Two cable connectors lie side by side under a cover in a robot's forearm and would rattle whenever it moves. Design what holds them.

Datum: midway between their axes, which are 20 apart and parallel. Each connector is 60 long and weighs about 45 g. Its middle 20 mm is 17 across, its ends 13. They lie just outside a slot in the forearm, with walls 23 to each side of the datum, in the direction in which the connectors stand side by side. The slot's mouth is 12 inwards from the datum; the cover's inside is 15.8 outwards. A fitter pulls the connectors out by hand, and must not need a tool. Some grease and dust. One per robot, 200 a year.

At 45 g each, the connectors need only a soft grip, so this is a foam block cut by laser from 12 mm sheet. The thickness stays within the connectors' 20 mm middle, so the pad grips the full diameter.

Its two holes are 16 mm for 17 mm connectors. Their 13 mm ends slip in freely, and the middle is then pushed home by hand. That leaves 4 mm of foam between the holes.

The pad is 48 wide for a 46 mm slot, so each wall squeezes it by 1 mm. In the other direction it is 34 long and sits off centre: 20 inwards, which puts 8 mm of it into the slot, and 14 outwards, just short of the cover. Glue on the slot's walls keeps it there when the connectors are pulled.

CAD program (CadQuery, mm):

```python
"""Neck pad."""

import cadquery as cq

COUPLING_L, COUPLING_DS = 60, {"J3": 21, "J4": 17, "J5": 17, "J6": 17}  # plug and socket in a lead
FOAM_T = 12
FOAM_GRIP = 1
BAY_HALF = 23
NECK_COUPLING_X = -66
NECK_COUPLING_Z = 10
NECK_FOAM_XS = (-80, -46)

NECK_PLUGS = {"J5": (0, -NECK_COUPLING_Z), "J6": (0, NECK_COUPLING_Z)}


def coupling_pad(shape, plugs):
    """It grips the couplings by their middles. They start at z = 0, 24 below the pad, and run along z; x points inwards."""
    pad = cq.Workplane("XY", origin=(0, 0, (COUPLING_L - FOAM_T) / 2)).placeSketch(shape).extrude(FOAM_T)
    for axis, at in plugs.items():
        coupling = cq.Workplane("XY").moveTo(*at).circle((COUPLING_DS[axis] - FOAM_GRIP) / 2).extrude(COUPLING_L)
        pad = pad.cut(coupling)
    return pad


outer, inner = NECK_FOAM_XS

shape = (
    cq.Sketch()
    .push([((inner + outer) / 2 - NECK_COUPLING_X, 0)])
    .rect(inner - outer, 2 * (BAY_HALF + FOAM_GRIP))
    .reset()
    .vertices()
    .fillet(3)
    .reset()
)

result = coupling_pad(shape, NECK_PLUGS)
```
